- Closes the back of a robot joint's motor, holds the shaft's rear bearing, and carries brake and drive board.
- Datum: motor axis, and the motor housing's rear end at z = 0; +z points into the motor.
- Housing: 70 outside, 60.05 bore, four M2.5 threads on a 65 circle at 55, 125, 235 and 305°.
- Bearing 15 × 24 × 5, from z −1 to 4, with a 30 N wave spring behind it that works at 0.6 high.
- Inside: windings from z 1.4, 36 bore; rotor from z 4.4.
- A 17 mm collar on the shaft passes out to the rear.
- On the back: three M2 standoffs on a 44 circle at 60, 180 and 300°; a brake solenoid with M2 screws 16 out along 225° and 6.2 to each side; a heat block with M2.5 screws on a 46.2 circle at ±30°.
- The motor's terminal, 4.6 × 11, passes through at 21 along 0°.
- 3,000 a year.

The bearing must run true to the motor's bore, so its seat and the locating spigot are turned in one setting from 6061 bar. Drilling and milling follow.

A 70 mm disc, 2.5 thick, closes the housing. Its spigot, 60.02 across and 1 high, centres it and ends 0.4 short of the windings. Within the spigot the plate is 3.5 thick, which gives the M2 and M2.5 threads on its back enough length.

A 27 mm boss reaches z 4 round the bearing. It stands inside the windings' 36 bore and stops 0.4 short of the rotor. The 24.02 seat is 5.6 deep: 5 for the bearing and 0.6 for the spring, which rests on a 0.9 lip. The lip's 18.8 hole clears the collar by 0.9 all round.

A 6 × 13 window lets the terminal through with 0.7 to 1 play along its sides, and 0.36 at its corners, where the window is rounded to 2. Aluminium also carries the heat block's warmth out to the housing.

CAD program (CadQuery, mm):

```python
"""Large rear plate. z = 0 is the joint's seam; the brief's datum, the motor housing's rear end, lies at z = -57.2 here."""

import math
import cadquery as cq

PLAY = 0.03
GLUE = 0.05
BONDED = 0.02
LEAD_IN = 0.3
CLEARANCE = {2: 2.4, 2.5: 2.9, 3: 3.4, 4: 4.5, 5: 5.5}
GAP = 0.3  # half the running gap at a seam
WEB = 1.5  # the motor housing's front wall
PLATE = 2.5
PLATE_SPIGOT = 1
SPRING_ROOM = 0.6
PLATE_LIP = 0.9
SOLENOID_ANGLE, SOLENOID_EARS, SOLENOID_EAR_AT = 225, 6.2, 16
PLATE_SCREW, PLATE_SCREW_ANGLES = 2.5, (55, 125, 235, 305)
TERMINAL_PLAY, TERMINAL_CORNER = 0.7, 2  # the window for the stator's three pins in the rear plate
HEAT_BLOCK_RADIUS, HEAT_BLOCK_SCREWS, HEAT_BLOCK_SCREW = 23.1, (-30, 30), 2.5
BOARD_CIRCLE = 44
BOARD_ANGLES = (60, 180, 300)
MOTOR_PLUG_AT = 21
MOTOR_PLUG = (11, 4.6, 8)

# the large joint
seal = (35, 45, 4)
bearing = (30, 55, 10)
cup = (51, 18)
gear = 70
tie_circle = 65
motor_bearing, motor_race = (15, 24, 5), 18  # 6802: sizes, and where the rings part
stator = (36, 60, 21)

# the levels of its stack from the seam back
bearing_z = -GAP - seal[2]
cup_z = bearing_z - bearing[2]
motor_z = cup_z - cup[1] - 0.5
front_z = motor_z - WEB
stator_z = front_z - 0.5
end_z = stator_z - stator[2] - 0.4 - PLATE_SPIGOT
plate_z = end_z - PLATE
rear_z = plate_z + PLATE_LIP + SPRING_ROOM


def chamfered(corners):
    """The points of a closed outline through (diameter, z) corners; a third number is that corner's chamfer."""
    points = []
    for before, (d, z, *cut), after in zip(corners[-1:] + corners, corners, corners[1:] + corners[:1]):
        for other in (before, after) if cut else ():
            share = cut[0] / math.hypot((other[0] - d) / 2, other[1] - z)
            points.append((d + (other[0] - d) * share, z + (other[1] - z) * share))
        points += [] if cut else [(d, z)]
    return points


def on_circle(d, angles):
    """Places on a bolt circle."""
    return [(d / 2 * math.cos(math.radians(a)), d / 2 * math.sin(math.radians(a))) for a in angles]


def rear_plate_section():
    boss, bore, front = min(motor_bearing[1] + 3, stator[0] - 0.8), motor_bearing[1] + BONDED, rear_z + motor_bearing[2]
    spigot, lip = stator[1] + GLUE - PLAY, motor_race + 0.8
    return [(boss, front), (boss, end_z + PLATE_SPIGOT), (spigot, end_z + PLATE_SPIGOT, LEAD_IN), (spigot, end_z), (gear, end_z), (gear, plate_z, LEAD_IN),
            (lip, plate_z), (lip, plate_z + PLATE_LIP), (bore, plate_z + PLATE_LIP), (bore, front, LEAD_IN)]


def brake_screws():
    """Places of the solenoid's two screws, on the rear plate's back."""
    a = math.radians(SOLENOID_ANGLE)
    return [(SOLENOID_EAR_AT * math.cos(a) - y * math.sin(a), SOLENOID_EAR_AT * math.sin(a) + y * math.cos(a))
            for y in (-SOLENOID_EARS, SOLENOID_EARS)]


def plate_window():
    """The room round the motor's plug."""
    return (
        cq.Workplane("XY")
        .center(MOTOR_PLUG_AT, 0)
        .rect(MOTOR_PLUG[1] + 2 * TERMINAL_PLAY, MOTOR_PLUG[0] + 2)
        .extrude(plate_z)
        .edges("|Z")
        .fillet(TERMINAL_CORNER)
    )


def make_rear_plate():
    """Closes the motor, and carries its rear bearing, the brake and the drive board."""
    return (
        cq.Workplane("XZ")
        .polyline([(d / 2, z) for d, z in chamfered(rear_plate_section())])
        .close()
        .revolve(360, (0, 0, 0), (0, 1, 0))
        .copyWorkplane(cq.Workplane("XY"))
        .pushPoints(on_circle(tie_circle, PLATE_SCREW_ANGLES))
        .hole(CLEARANCE[PLATE_SCREW])
        .pushPoints(brake_screws() + on_circle(BOARD_CIRCLE, BOARD_ANGLES))
        .hole(2)  # tapped
        .pushPoints(on_circle(2 * HEAT_BLOCK_RADIUS, HEAT_BLOCK_SCREWS))
        .hole(HEAT_BLOCK_SCREW)  # tapped
        .cut(plate_window())
    )


result = make_rear_plate()
```
